This part is the set of conductors in the rotor of a 250 W, two-pole, 50 Hz motor. Current induced in it produces the torque, 0.82 N m. Full-load speed may drop from the nominal 2,900 rpm to about 2,790 rpm.

The rotor core is a steel stack, 63.3 mm in diameter and 40 mm long. It has 20 slots of 47 mm² each, between radii of 18.3 and 31.1 mm. They twist by 15° from end to end and open only at the end faces. All of them must be joined electrically at both ends.

The core's outside is ground afterwards, and the tool must not touch the conductors. A 23 mm shaft collar stands against the front face, and the bearing housing begins 20 mm in front of it. The stator's bore is 64 mm.

We build 6,000 motors a year.

Twisted, closed slots rule out bars pushed in from the end, so the cage is die-cast through the core, which serves as part of the mould. A380 is an ordinary die-casting alloy that flows well into narrow slots. It conducts worse than pure aluminium, and the permitted drop to about 2,790 rpm covers that.

The 20 bars fill the slots, and a ring at each end joins them. With two poles and 20 bars, a ring carries 1 / (2 sin 9°) = 3.2 times the current of one bar. For the same current density it needs 47 × 3.2 = 150 mm². Each ring is 8.5 mm long and about 17.8 mm wide, which gives 151 mm².

The rings' outside diameter is 62.6 mm. That covers the bars' ends, yet stays 0.35 mm inside the core's surface, clear of the grinding wheel. Their bore is 26 mm, so the front one passes the shaft's collar with 1.5 mm all round. The rings taper slightly so that they leave the die.

The model, in CadQuery:

```python
"""Rotor cage."""

from math import cos, radians, sin
import cadquery as cq

SHAFT_D = 20
CORE_L = 40
STATOR_BORE = 64
SLOTS = 24
BARS = 20
SKEW = 360 / SLOTS
END_RING_L = 8.5
BAR_SLOT = (19.5, 28.5, 2.6)  # the centres of its round ends, and the outer end's radius


def polar(r, angle):
    return r * cos(radians(angle)), r * sin(radians(angle))


def pear(near, far, radius, flare):
    """Two round ends on the x axis, joined by flanks that flare toward the far one."""
    small = radius - (far - near) * sin(radians(flare))
    (u, v), (x, y) = polar(small, 90 + flare), polar(radius, 90 + flare)
    return (
        cq.Workplane("XY")
        .moveTo(near + u, v)
        .threePointArc((near - small, 0), (near + u, -v))
        .lineTo(far + x, -y)
        .threePointArc((far + radius, 0), (far + x, y))
        .close()
    )


def rotor_bars():
    """Between parallel teeth, skewed by one stator slot."""
    bar = pear(*BAR_SLOT, 180 / BARS).twistExtrude(CORE_L, SKEW).val()
    return cq.Workplane("XY").polarArray(0, 0, 360, BARS).eachpoint(lambda loc: bar.moved(loc))


def end_rings():
    outer, inner = STATOR_BORE / 2 - 0.7, SHAFT_D / 2 + 3
    top = CORE_L + END_RING_L
    ring = (
        cq.Workplane("XZ")
        .polyline([(inner, CORE_L), (outer, CORE_L), (outer - 0.5, top), (inner + 0.5, top)])
        .close()
        .revolve(360, (0, 0, 0), (0, 1, 0))
        .faces(">Z")
        .edges()
        .fillet(1)
    )
    return ring.union(ring.mirror("XY", (0, 0, CORE_L / 2)))


result = end_rings().union(rotor_bars())
```
